On each side of a crusher's swing jaw, a 280 mm roller bearing has to be driven 1.8 mm up a 1 : 12 taper on the eccentric, held there, and kept free of quarry dust and rain while the eccentric turns in the jaw at 250 rpm. Measured outward from the seated bearing's outer face, the eccentric's taper ends in a chamfer that runs out at 2 mm and its M275 x 4 thread runs from 6 to 55 mm; the jaw cover's outer face is at 40 mm, with a 324 mm bore and two grooves 10 mm deep, 340 to 360 and 380 to 400 mm in diameter; and at 56 mm a clamped ring that turns with the shaft presses inward. Through a duct from the shaft's end, oil can be pumped into a groove under the bearing. Surplus grease must escape past the cover, the jaw can shift 0.3 mm endwise, and we need 80 a year.

Driving, locking and sealing all happen at the same place, so one nut does all three. I turn it in S355 from a rolled ring, which leaves little to cut out of the middle, with thread, sleeve and teeth in one chucking so that they run true to each other.

The 320 mm sleeve pushes on the bearing's inner ring and clears the cover's bore by 2 mm. A recess of 284 x 8 mm at that end clears the taper, which is larger than the thread. The 410 mm flange carries two teeth, 6 mm thick and 10 mm long, with 2 mm of room on every side in the cover's grooves. The jaw's 0.3 mm shift can't close that, and grease can still flow out.

At 56 mm long, the ring stands 1 mm proud of the eccentric's end. The next ring therefore presses on it and keeps it from unscrewing. Four 10 mm holes in its back take a pin spanner. It needs all four pins, and oil pumped under the bearing while the nut turns. The 1.8 mm make 0.15 mm of interference, about 14 MPa or 1.8 MN on the whole seat. Dry, with a friction of 0.12, the nut would have to push with about 300 kN, which takes 11 kN m and bends the pins. Afloat on oil, the bearing needs about 76 kN: 3 kN m at the spanner, or 5 kN on each pin.

The model, in CadQuery:

```python
"""Jaw labyrinth ring. The jaw bearing's nut. It stands proud of the eccentric's end, where the next ring presses on it and keeps it from unscrewing. z = 0 is its back, 56 out from the bearing's outer face, and z runs inward to the bearing."""

import math
import cadquery as cq


def tan(angle):
    return math.tan(math.radians(angle))


SIDES = (-1, 1)                             # inner and outer flank of a tooth
JAW_BEARING = (280, 460, 146)               # ISO 15 spherical roller bearing 23156 K
JAW_BEARING_Y = 204
JAW_BEARING_END = JAW_BEARING_Y + JAW_BEARING[2]
SHAFT_FILLET = 5
RING_THREAD = 275
SPANNER_HOLE, SPANNER_HOLE_R = (10, 10), 152                  # four in that ring's back, for a pin spanner
LEAD_IN = 2
SLEEVE_PROUD = 4
JAW_COVER_T = 25
MAZE_GAP, MAZE_TOOTH, MAZE_DEPTH, MAZE_STEPS, MAZE_FLANGE = 2, 6, 10, (15, 35), 45  # labyrinth, from the ring's sleeve outward
JAW_RING_R = 160
RING_FLANGE_T = 14
RING_CORNER, RING_RECESS = SHAFT_FILLET + 1, 2 * SLEEVE_PROUD # chamfer at the thread's outer end; depth of the recess that clears the taper
JAW_HALF = 365


def drilled(d, depth):
    """A blind hole with the drill's point, from z = 0 up."""
    return (
        cq.Workplane("XZ")
        .polyline([(0, -1), (d / 2, -1), (d / 2, depth), (0, depth + d / 2 / tan(59))])
        .close()
        .revolve(360, (0, 0, 0), (0, 1, 0))
    )


def maze_flanks(sleeve_r):
    """The radii of the flanks of a labyrinth ring's teeth, from its sleeve outward."""
    return [sleeve_r + step + s * MAZE_TOOTH / 2 for step in MAZE_STEPS for s in SIDES]


def labyrinth_ring(bore, sleeve_r, length, recess_r):
    """It turns with the shaft and is clamped endwise; z = 0 is the back of its flange, whose teeth run in the cover's grooves."""
    flanks = maze_flanks(sleeve_r)
    ring = (
        cq.Workplane("XZ")
        .polyline([
            (bore / 2 + RING_CORNER, 0),
            (sleeve_r + MAZE_FLANGE, 0),
            (sleeve_r + MAZE_FLANGE, RING_FLANGE_T),
            (sleeve_r, RING_FLANGE_T),
            (sleeve_r, length),
            (recess_r, length),
            (recess_r, length - RING_RECESS),
            (bore / 2, length - RING_RECESS),
            (bore / 2, RING_CORNER),
        ])
        .close()
        .revolve(360, (0, 0, 0), (0, 1, 0))
    )
    for inner, outer in zip(flanks[::2], flanks[1::2]):
        tooth = (
            cq.Workplane("XY", origin=(0, 0, RING_FLANGE_T))
            .circle(outer)
            .circle(inner)
            .extrude(MAZE_DEPTH)
        )
        ring = ring.union(tooth)
    return ring


JAW_RING_Y = JAW_HALF + JAW_COVER_T + MAZE_GAP + RING_FLANGE_T
JAW_RING_L = JAW_RING_Y - JAW_BEARING_END

spanner_hole = drilled(*SPANNER_HOLE).val()
spanner_holes = (
    cq.Workplane("XY")
    .polarArray(SPANNER_HOLE_R, 45, 360, 4)
    .eachpoint(lambda loc: spanner_hole.moved(loc))
)

result = labyrinth_ring(
    RING_THREAD, JAW_RING_R, JAW_RING_L, recess_r=JAW_BEARING[0] / 2 + LEAD_IN
).cut(spanner_holes)
```
